- One of two toothed discs that together drive a plastic link track on a teaching robot.
- Track: pitch 9.5 mm; hinge knuckles 3.6 mm across on the pin line; tread 2.1 mm outside the pin line. The axle is 23.4 mm above the floor.
- Each link has a window 2.6 mm across and 3.4 mm along the track, centred 9.5 mm from the track's middle. This disc runs in line with it. Guide horns reach 7.9 mm from the middle.
- Hub: a pilot 8 mm across and 1.8 mm long on the axis, and four M3 threads on a 10.5 x 12 mm rectangle about it. Studs pass through the disc.
- The second disc is held on the same four centres, and its teeth must line up however the two are fitted.
- Load: 0.4 N m at stall, which one tooth may have to take alone.
- Dust and grit from floors. 4,000 a year.

The axle height less the tread leaves a pitch radius of 21.3 mm, and at 9.5 mm pitch that is 14 teeth.

A flat disc is enough, laser-cut from 2 mm 5052-H32 and anodised. That thickness has 0.3 mm a side in the link's window and clears the guide horns by 0.6 mm.

The rim is 39 mm across, so the knuckles ride just outside it: 21.35 - 1.8 = 19.55 mm against 19.5 mm. The teeth taper from 3.2 mm at the foot to 1.5 mm at a radius of 22.5 mm, with 0.6 mm rounds, so they enter and leave the windows freely. Stall puts 18.7 N on a tooth, 1.85 mm above the rim: about 11 MPa at the foot.

A tooth lies on the rectangle's centre line. The screws allow only a half turn or turning the disc over, and with an even number of teeth both leave the teeth where they were. The centre hole is 8.2 mm for the pilot, and the screw holes are 3.2 mm.

The part in CadQuery (millimetres):

```python
"""Inner sprocket."""

import cadquery as cq

M3_CLOSE = 3.2
SHEET = 2
TEETH = 14
WHEEL_D, TOOTH_TIP_R, TOOTH_FOOT_W, TOOTH_TIP_W = 39, 22.5, 3.2, 1.5
SPROCKET_BOLT_GRID = (10.5, 12)  # not square, so the discs bolt together only with their teeth in line
PILOT_D = 8

foot = WHEEL_D / 2 - 0.2
tooth = (
    cq.Workplane("XY")
    .polyline([
        (foot, -TOOTH_FOOT_W / 2),
        (TOOTH_TIP_R, -TOOTH_TIP_W / 2),
        (TOOTH_TIP_R, TOOTH_TIP_W / 2),
        (foot, TOOTH_FOOT_W / 2),
    ])
    .close()
    .extrude(SHEET)
)

disc = cq.Workplane("XY").circle(WHEEL_D / 2).extrude(SHEET)
for i in range(TEETH):
    disc = disc.union(tooth.rotate((0, 0, 0), (0, 0, 1), i * 360 / TEETH))

disc = (
    disc.edges("|Z").fillet(0.6)
    .faces(">Z").workplane(origin=(0, 0, SHEET))
    .rarray(*SPROCKET_BOLT_GRID, 2, 2)
    .hole(M3_CLOSE)
    .faces(">Z").workplane(origin=(0, 0, SHEET))
    .hole(PILOT_D + 0.2)
)

result = disc
```
